- Four of these posts join a transformer's core and coils to the cover above, so that both are lifted out of the tank together. In transport they also steady the core's top sideways.
- Datum: the cover's underside, on the post's axis. The cover is 10 mm steel, with no hole here.
- Below: the top of a clamp beam, 199 mm down. A 3 mm shim, 30 mm across, lies between; its thickness is changed to suit each tank.
- Bolt: M16 x 40, from below, through a 3.5 mm lock washer, the beam's 10 mm flange and the shim.
- Load: core, coils and clamps weigh 2000 kg at most. If the lift is uneven two posts carry them, with 9.8 kN each.
- Room: the flange's nearer edge is 21 mm from the axis.
- Surroundings: hot mineral oil.
- 2000 a year.

A post with one bolt at its end needs no more shape than a length of round bar. It is sawn from S235, which welds to the cover, then drilled and tapped.

Its length is 199 - 3 = 196 mm, so a standard washer serves as the usual shim, and a thinner or thicker one takes up the difference between tanks.

At 32 mm across, its end supports the whole 30 mm shim and stays 5 mm inside the flange's edge. Around the thread 8 mm of wall remain: 9800 N / 603 mm² = 16 MPa. The pull alone would allow a thinner bar, but the post must also resist bending. Each kilonewton sideways at its foot gives 196,000 / 3217 = 61 MPa at the weld.

The bolt enters 40 - 3.5 - 10 - 3 = 23.5 mm. The thread is 30 mm deep in a 36 mm hole, so the bolt does not bottom even with no shim at all.

The model, in FreeCAD:

```python
"""Hanger boss. A post under the cover, welded on at z = 0 and drawn upside down, with +z toward the clamp beam: the active part hangs from four, which also brace its top in transport."""

import FreeCAD as App
import Part
from FreeCAD import Vector

WASHER = {8: (8.4, 16, 1.6), 10: (10.5, 20, 2), 12: (13, 24, 2.5), 16: (17, 30, 3)}
COARSE = {4: 0.7, 5: 0.8, 8: 1.25, 10: 1.5, 12: 1.75, 16: 2}
SKID_H = 70
TANK_T = 4
FLOOR_Z = SKID_H + TANK_T
FIN_Z = 264
FIN_H = 1042
NECK_Z, NECK_H = FIN_Z + FIN_H, 80
FRAME_Z = NECK_Z + NECK_H
FRAME_T = 8
STOP_T = 4
UNDER_Z = FRAME_Z + FRAME_T + STOP_T
HANGER_BOSS_D = 32
HANGER_TAPPED = 30
HANGER_DRILLED = 36
PACKETS = [(210, 32), (195, 50), (175, 66), (155, 78), (130, 88), (100, 97), (60, 105)]
WINDOW_H = 700
YOKE_H = PACKETS[0][0]
FOOT_T = 20
FOOT_PAD_T = 4
BUFFER_FITTED = 16
FOOT_Z = FLOOR_Z + BUFFER_FITTED
LOWER_Z = FOOT_Z + FOOT_T + FOOT_PAD_T + YOKE_H / 2
UPPER_Z = LOWER_Z + WINDOW_H + YOKE_H
BEAM_H = 140
HANGER_BOSS_H = UNDER_Z - UPPER_Z - BEAM_H / 2 - WASHER[16][2]

boss = Part.makeCylinder(HANGER_BOSS_D / 2, HANGER_BOSS_H)
top = Vector(0, 0, HANGER_BOSS_H)
down = Vector(0, 0, -1)
boss = boss.cut(Part.makeCylinder((16 - COARSE[16]) / 2, HANGER_DRILLED, top, down))
boss = boss.cut(Part.makeCylinder(8, HANGER_TAPPED, top, down))  # tapped M16

result = boss
Part.show(result)
```
